Please design the posts that carry the upper deck of a wheeled hospital robot over its floor plate. Take z = 0 at the floor plate's top face; the deck's underside is at z = 158. Both plates are 8 mm thick and have one 5.5 mm clearance hole on each post's axis. An M5 screw comes through from outside at each end and reaches 12 mm past the plate's inner face. Keep within a 21 mm square about the axis, as a circuit tray and a belt guard pass close by.

The worst case is someone lifting the 37 kg robot by its column while it is also being tipped: about 170 N of pull or push along each post. It stays indoors and dry, behind covers. Four go into a robot, 120 a year.

The post is a strut with a thread in each end, so I start from stock that already has the hole. Aluminium profile, 20 x 20 with 6 mm slots, fits the 21 mm square, and its core bore is the right size for an M5 thread. The work is then a saw cut to 158 mm and two tapped ends.

The threads are 16 mm deep, and the screws reach 12 mm in, so they clamp before they bottom. The 170 N is small for M5 in aluminium with 12 mm of thread. The square ends give the plates a broad seat. All four must be sawn to the same length, because the deck rests on them directly. Round bar would also do, but it would have to be drilled before tapping.

The part in build123d (millimetres):

```python
"""Base post."""

from functools import cache
from math import radians, tan
from build123d import *

PLATE_T = 8
FLOOR_Z = 102
DECK_Z = 268
FLOOR_TOP = FLOOR_Z + PLATE_T
PROFILE, PROFILE_CORE, PROFILE_LIP, PROFILE_TAP = 20, 8, 1.8, 16
NUT_DIMPLE_D = 2.5
NUT_DIMPLE_DEPTH = 0.2
PITCH = {2: 0.4, 2.5: 0.45, 3: 0.5, 4: 0.7, 5: 0.8, 6: 1}


class Drilled(BasePartObject):
    """A hole that runs down -z from its place, stepped as (d, to depth); point ends it in the drill's cone."""

    def __init__(self, *steps, point=False, sink=0):
        r = steps[0][0] / 2
        corners, top = [(0, 1), *([(sink / 2, 1), (sink / 2, 0)] if sink else [])], r - sink / 2 if sink else 1
        for d, depth in steps:
            corners, top = [*corners, (d / 2, top), (d / 2, -depth)], -depth
        corners.append((0, top - point * steps[-1][0] / 2 / tan(radians(59))))
        super().__init__(Solid.revolve(Face(Wire.make_polygon([(r, 0, z) for r, z in corners])), 360, Axis.Z), mode=Mode.SUBTRACT)


@cache
def profile_section():
    """20 x 20 aluminium profile with 6 mm slots."""
    face, lip, core = PROFILE / 2, PROFILE / 2 - PROFILE_LIP, PROFILE_CORE / 2
    slot = [(face + 1, 3), (lip, 3), (lip, 5.5), (core + 2.6, 5.5), (core, 2.9)]
    with BuildSketch() as section:
        RectangleRounded(PROFILE, PROFILE, 1.5)
        with PolarLocations(0, 4):
            Polygon(*slot, *[(x, -y) for x, y in slot[::-1]], align=None, mode=Mode.SUBTRACT)
        Circle((5 - PITCH[5]) / 2, mode=Mode.SUBTRACT)
    return section.sketch


length = DECK_Z - FLOOR_TOP
dimples = ()

with BuildPart() as bar:
    extrude(profile_section(), length)
    with Locations(Pos(0, 0, length), Rot(180, 0, 0)):
        Drilled((5, PROFILE_TAP))
    for at in dimples:
        with Locations(at):
            Drilled((NUT_DIMPLE_D, NUT_DIMPLE_DEPTH), point=True)

result = bar.part
```
